A small cover on the right side of a robotic mower, just ahead of the drive wheel. It continues the wheel arch's rim downward and shields the bumper's rear edge.

- Datum: distances ahead of the wheel's axis, heights above the ground, depth outward from the bumper's side wall; mm.
- Bumper edge to cover: 118 ahead at height 86, 109 ahead at height 62.
- Fixing holes in the bumper, 3.2 across, reached from inside: 123 ahead at height 72, and 124 ahead at height 46. The wall is 3 thick. At the lower hole it is 2.2, with its outer face 0.6 further in.
- Above: the arch's rim ends at height 87.
- Behind: the tyre turns at radius 114.5 about a centre at height 114.
- Stay above height 30 and within 15 of the wall.
- Load: 140 N rearward on the front edge, when the mower scrapes past a post.
- Sun, rain, wet clippings.
- 4,000 a year.

The space is a wedge between arch, tyre and ground, so the skirt is a trapezium: 9.5 mm wide at the top and 58 mm at the foot, 34 mm above the ground. Its sloping rear edge covers the bumper's edge and stays 3.7 mm from the tyre at the closest point. The top ends 0.5 mm below the arch's rim.

It is visible and stands in the sun, so I mould it in ASA, as a hollow tray 10 mm deep with 2.5 mm walls. The outer edge is bevelled.

Two bosses inside take 2.9 mm thread-forming screws from within the bumper, so no head shows outside. The lower boss is 0.6 mm longer to reach the recessed face there. The tray's rim stops 0.2 mm short of the wall, so the bosses seat first. A post meets the front edge at its foot, 12 mm below the lower screw and 38 mm below the upper one. So the lower screw takes 140 × 38 / 26 = 205 N, and the upper one 65 N the other way. With at least 6.5 mm of screw in each boss, 205 N presses on the plastic with about 11 MPa, which ASA bears. But the lower boss, 8.1 mm tall, is too weak to stand free: 205 N at its tip bends its 6.2 mm root with 72 MPa, or 36 MPa if the screw holds the tip quite square, while ASA yields at about 45 MPa. So a rib as high as the tray's rim ties this boss to the front wall, in line with the load. Boss and rib together have a section modulus of about 160 mm³, and 205 × 8.1 = 1,660 N mm bends them with about 10 MPa. The rib is 1.3 mm thick at its edge and 1.45 mm at the outer face, under 60% of that face's 2.5 mm, to keep a sink mark from showing along it. The pilot holes end 2.7 mm or more below the outer face.

The part in CadQuery (millimetres):

```python
"""Right skirt."""

import math
import cadquery as cq

CORE_DRAFT = 0.6  # degrees: on rib, bosses and pilot holes
ARCH_FOOT_Z = 87
BAND_FOOT_Z = 62
SKIRT = [(-153, 34), (-95, 34), (-116.5, ARCH_FOOT_Z - 0.5), (-126, ARCH_FOOT_Z - 0.5)]
SKIRT_FOOT, SKIRT_OUT, SKIRT_WALL = 0.2, 10, 2.5
SKIRT_SCREWS = [(-123, 72), (-124, 46)]
SKIRT_RIB_T, SKIRT_RIB = 1.3, [(-126, 46), (-145, 46)]  # from the lower boss, clear of its pilot hole, into the front wall
SMALL = (2.9, 9.5, 2.3, 3.2, 6)


def lean(height, degrees=CORE_DRAFT):
    return height * math.tan(math.radians(degrees))


def boss(screw, tip, root, at, deep):
    """A screw boss with its pilot hole, which starts at the tip."""
    base, up = cq.Vector(*at, tip), cq.Vector(0, 0, 1)
    height = root - tip
    peg = cq.Solid.makeCone(screw[4] / 2, screw[4] / 2 + lean(height), height, base, up)
    mouth = (screw[2] + 0.1) / 2
    pilot = cq.Solid.makeCone(mouth, mouth - lean(deep), deep, base, up)
    return cq.Workplane(obj=peg).cut(cq.Workplane(obj=pilot))


def skirt_body(steps):
    """A flared foot under the arch's rim: x ahead of the wheel's axis, y up from the ground, z out from the bumper's wall."""
    ring = [cq.Vector(*p) for p in SKIRT]
    ways = [(b - a).normalized() for a, b in zip(ring, ring[1:] + ring[:1])]
    outward = [cq.Vector(w.y, -w.x) for w in ways]
    mitres = [(a + b) * (1 / (1 + a.dot(b))) for a, b in zip(outward[-1:] + outward, outward)]
    wires = []
    for by, z in steps:
        corners = [p + m * by for p, m in zip(ring, mitres)]
        wires.append(cq.Wire.makePolygon([cq.Vector(-c.x, c.y, z) for c in corners], close=True))
    return cq.Workplane(obj=cq.Solid.makeLoft(wires, True))


body = skirt_body([(0, SKIRT_FOOT), (-0.3, SKIRT_OUT - 1.5), (-1.8, SKIRT_OUT)])
body = body.cut(skirt_body([(-SKIRT_WALL, -1), (-SKIRT_WALL - 0.3, SKIRT_OUT - SKIRT_WALL)]))

for x, z in SKIRT_SCREWS:
    tip = -0.6 if z < BAND_FOOT_Z else 0
    body = body.union(boss(SMALL, tip, SKIRT_OUT - 1, (-x, z), 7.3))

# keeps the lower boss from bending
(x0, y0), (x1, _) = SKIRT_RIB
rib_length, rib_height = x0 - x1, SKIRT_OUT - 1 - SKIRT_FOOT
more = 2 * lean(rib_height)
rib = (
    cq.Workplane("XY", origin=(-(x0 + x1) / 2, y0, SKIRT_FOOT))
    .rect(rib_length, SKIRT_RIB_T)
    .workplane(offset=rib_height)
    .rect(rib_length + more, SKIRT_RIB_T + more)
    .loft(ruled=True)
)

result = body.union(rib)
```
